The right-hand door of a two-door electrical cabinet, 300 a year. It shuts last and locks onto the left door.

Datum: centre of the door's front face.

- Space between the left door and the right post: 503 mm wide, 1402 mm high, with an even gap all round. The frame's stop lies 22 mm behind the face, and the door closes flush.
- Two weld-on hinges at the right edge, 510 mm below and 533 mm above the centre.
- A flush swing-handle lock needs an opening of 26 × 110 mm, 203 mm left of the centre and 2 mm below it.
- Natural cooling: at least 110 cm² of air opening near the bottom and the same near the top. Nothing thicker than 12.5 mm may get in (IP20).
- Room inside for an A4 document pocket, 240 × 220 mm, and for an upright stiffener 31 mm wide beside the hinges.
- Indoor, dusty.

A shallow tray gives a flat face and stiff edges from one sheet. I make it from 1.5 mm DC01, 497 × 1396 mm and 22 mm deep, so it has a 3 mm gap all round and rests on the stop when flush. It is powder-coated once the hinges are welded on.

For the air I use upright slots of 48 × 4.5 mm, far too narrow for a 12.5 mm probe. Two rows of 32 form a field, which gives 64 × 2.1 cm² = 135 cm². One field sits 556 mm below the centre and the other 556 mm above it. All 128 slots are alike, so they are punched with one standard tool.

Each field is 299 mm wide, which leaves nearly 100 mm of plain sheet at both sides: enough for the stiffener by the hinges. The sheet between the fields stays whole for the document pocket and the lock's opening.

CAD program (CadQuery, mm):

```python
"""Right door."""

import cadquery as cq

SKIN_T = 1.5
CORNER_GAP = 0.2
WIDTH = 1000
HEIGHT = 1650
ROOF_H = 20
ROOF_GAP = 8
FRAME_H = HEIGHT - ROOF_H - ROOF_GAP
POST_W = 68
SILL_H = 124
RAIL_H = 96
REBATE = 22
FRONT_OPENING = WIDTH - 2 * POST_W
HEAD_Z = FRAME_H - RAIL_H
MIDDLE_Z = (SILL_H + HEAD_Z) / 2
DOOR_GAP = 3
DOOR_H = HEAD_Z - SILL_H - 2 * DOOR_GAP
LEFT_DOOR_W = 358
RIGHT_DOOR_W = FRONT_OPENING - LEFT_DOOR_W - 3 * DOOR_GAP
RIGHT_DOOR_X = FRONT_OPENING / 2 - DOOR_GAP - RIGHT_DOOR_W / 2
SLOT_L, SLOT_W, SLOT_PITCH, SLOT_ROWS = 48, 4.5, 9.5, 62
RIGHT_SLOTS = 32
DOOR_VENT_Y = 556
LOCK_X = -22.5
LOCK_Z = 823
LOCK_CUT = (26, 110)


def tray(width, height, depth=REBATE, t=SKIN_T):
    """A square-folded pan, by its outside sizes."""
    flat_w, flat_h, leg = width - 4 * t, height - 4 * t, depth - 2 * t
    sheet = cq.Workplane("XY").box(flat_w, flat_h, t).translate((0, 0, -t / 2))
    for turn in range(0, 360, 90):
        reach, along = (flat_h, flat_w) if turn % 180 else (flat_w, flat_h)
        bend = (
            cq.Workplane("YZ", origin=(reach / 2, 0, -2 * t))
            .moveTo(0, 1.5 * t)
            .rect(along, t)
            .revolve(90, (0, 0, 0), (1, 0, 0))
        )
        root = along / 2 + t - CORNER_GAP
        flange = (
            cq.Workplane("XY")
            .box(t, 2 * root, leg)
            .translate((reach / 2 + 1.5 * t, 0, -2 * t - leg / 2))
        )
        sheet = sheet.union(bend.union(flange).rotate((0, 0, 0), (0, 0, 1), turn))
    return sheet


def vent_field(count, y):
    """Two rows of upright slots."""
    return (
        cq.Workplane("XY", origin=(0, y, 0))
        .rarray(SLOT_PITCH, SLOT_ROWS, count, 2)
        .slot2D(SLOT_L, SLOT_W, 90)
        .extrude(-SKIN_T)
    )


lock = (
    cq.Workplane("XY", origin=(LOCK_X - RIGHT_DOOR_X, LOCK_Z - MIDDLE_Z, 0))
    .rect(*LOCK_CUT)
    .extrude(-SKIN_T)
)

door = (
    tray(RIGHT_DOOR_W, DOOR_H)
    .cut(vent_field(RIGHT_SLOTS, -DOOR_VENT_Y))
    .cut(vent_field(RIGHT_SLOTS, DOOR_VENT_Y))
    .cut(lock)
)

result = door
```
